In a hand ratchet, this plunger pushes a toothed bar forward with up to 2.3 kN and must click back over one tooth on each return. It slides in a 10 mm bore of a lever, crossed by the lever's 5 mm pivot pin, which is the datum: the bar's underside runs 13.5 mm above it, with teeth of 3 mm pitch and 1.8 mm depth, a driving face 10° off square and a 40° ramp. The bore leans 22° rearward at rest and stands upright after the squeeze; a spring of 5 mm outside diameter pushes the plunger up from a seat 15 mm below the pin and needs about 10 mm of length, everything runs in grease with some site dust, and 20,000 are made a year.

The tooth is small and heavily loaded, and the body must slide, so it is turned from 42CrMo4 bar, milled, hardened through and ground to 9.9 mm, 0.1 mm under the bore.

- **Slot:** the pivot pin passes through a 5.2 mm slot that allows 2.2 mm of travel, more than the 1.8 mm tooth. It also stops the plunger turning or leaving the bore.
- **Tooth:** the face leans 15° and ends in a 1.5 mm crown, which rolls on the bar's flank as the lever swings. At full height the tip is at 14.8 mm, about 0.5 mm short of the tooth root at 15.3, so the flank carries the load and not the tip.
- **Root:** a 2.1 mm radius, because this is the most stressed place; an estimated 850 to 970 MPa, still to be tested.
- **Back:** a 45° ramp lets it ride down over the next tooth.
- **Foot:** a 5.5 mm pocket, 4.7 mm deep, centres the spring.

CAD program (CadQuery, mm):

```python
"""Drive pawl."""

from math import radians, tan
import cadquery as cq

PIN_D = 5
BORE = 10
PLUNGER_D, PLUNGER_TIP, PLUNGER_FOOT, PLUNGER_STEP, PLUNGER_BEVEL = 9.9, 14.8, -9.5, 11.3, 45
CROWN_AT, CROWN_R, CROWN_LEAN, LAND, ROOT_R = (-1.9, 14.35), 1.5, 15, 0.35, 2.1
SLOT_W, SLOT_RUN, POCKET_D, POCKET_TOP = 5.2, 2, 5.5, -4.8
SLOT_FROM = (SLOT_W - PIN_D) / 2


def tooth_outline():
    """The drive pawl's tooth from the side: shoulder, crowned face, land and ramp."""
    (y, z), lean = CROWN_AT, tan(radians(CROWN_LEAN))
    root, tip = (y + (z - PLUNGER_STEP) * lean, PLUNGER_STEP), y + (PLUNGER_TIP - z) * lean
    ramp = (PLUNGER_D / 2 + 1, PLUNGER_TIP - (PLUNGER_D / 2 + 1 - tip - LAND) * tan(radians(PLUNGER_BEVEL)))
    start = (-ramp[0], PLUNGER_STEP)
    outline = cq.Sketch().polygon([
        start, root, CROWN_AT, (tip, PLUNGER_TIP), (tip + LAND, PLUNGER_TIP), ramp,
        (ramp[0], 2 * PLUNGER_TIP), (start[0], 2 * PLUNGER_TIP), start,
    ])
    for corner, radius in ((root, ROOT_R), (CROWN_AT, CROWN_R)):
        outline = outline.vertices(cq.selectors.NearestToPointSelector((*corner, 0))).fillet(radius).reset()
    return outline


plunger = (
    cq.Workplane("XY", origin=(0, 0, PLUNGER_FOOT))
    .circle(PLUNGER_D / 2)
    .extrude(PLUNGER_TIP - PLUNGER_FOOT)
    .faces("<Z")
    .chamfer(0.4)
    .faces("<Z")
    .workplane()
    .hole(POCKET_D, POCKET_TOP - PLUNGER_FOOT)
)

# what is cut away over the tooth; the slot for the pivot pin
over_tooth = cq.Workplane("YZ").placeSketch(tooth_outline()).extrude(BORE, both=True)
pin_slot = (
    cq.Workplane("YZ")
    .center(0, SLOT_FROM + SLOT_RUN / 2)
    .slot2D(SLOT_RUN + SLOT_W, SLOT_W, 90)
    .extrude(BORE, both=True)
)

result = plunger.cut(over_tooth).cut(pin_slot)
```
